A thin sheet cover is screwed to the side of a moving carriage, with a grease nipple between the screws. This part covers the sheet there, so that the screws don't dimple it and a grease gun doesn't mark it.

Origin: the nipple's axis.

- Screws: M3 button heads, 5.7 mm across, 10 mm to either side.
- Nipple: M6 thread, hexagon 7 mm across flats, screwed in through this part.
- Cover: 0.8 mm stainless sheet, its lower edge 6.3 mm below the axis; the lowest window above begins at 10.6 mm.
- M3 x 8 screws must still reach 4 mm into threads that begin 2.2 mm behind the sheet.
- Dust, grease and wiping. 800 a year.

The part is a washer for three fasteners at once. I cut it by laser from stainless 304, the same metal as the cover, so it needs no coating that a grease gun could chip; tumbling takes off the burrs.

It is 1 mm thick. The screw then spends 1 + 0.8 + 2.2 mm before its thread begins and keeps 4 mm of engagement; any thicker, and it would fall below the 4 mm asked.

The outline is 29 x 12 mm with 1 mm corners. That leaves a rim of about 1.6 mm outside the screw heads, and keeps the plate 0.3 mm inside the cover's lower edge. The holes are 3.4 mm for the screws and 6.6 mm for the nipple, whose hexagon bears on the plate.

CAD program (CadQuery, mm):

```python
"""Port plate."""

import cadquery as cq

CLEAR = {3: 3.4, 4: 4.5, 6: 6.6, 8: 9}
PORT_L = 29
PORT_H = 12
PORT_T = 1
PORT_SCREW_X = 10


def port_holes(plate):
    return (
        plate.faces(">Z")
        .workplane(origin=(0, 0, PORT_T))
        .pushPoints([(PORT_SCREW_X, 0), (-PORT_SCREW_X, 0)])
        .hole(CLEAR[3])
        .faces(">Z")
        .workplane(origin=(0, 0, PORT_T))
        .hole(CLEAR[6])
    )


plate = (
    cq.Workplane("XY")
    .box(PORT_L, PORT_H, PORT_T, centered=(True, True, False))
    .edges("|Z")
    .fillet(1)
)

result = port_holes(plate)
```
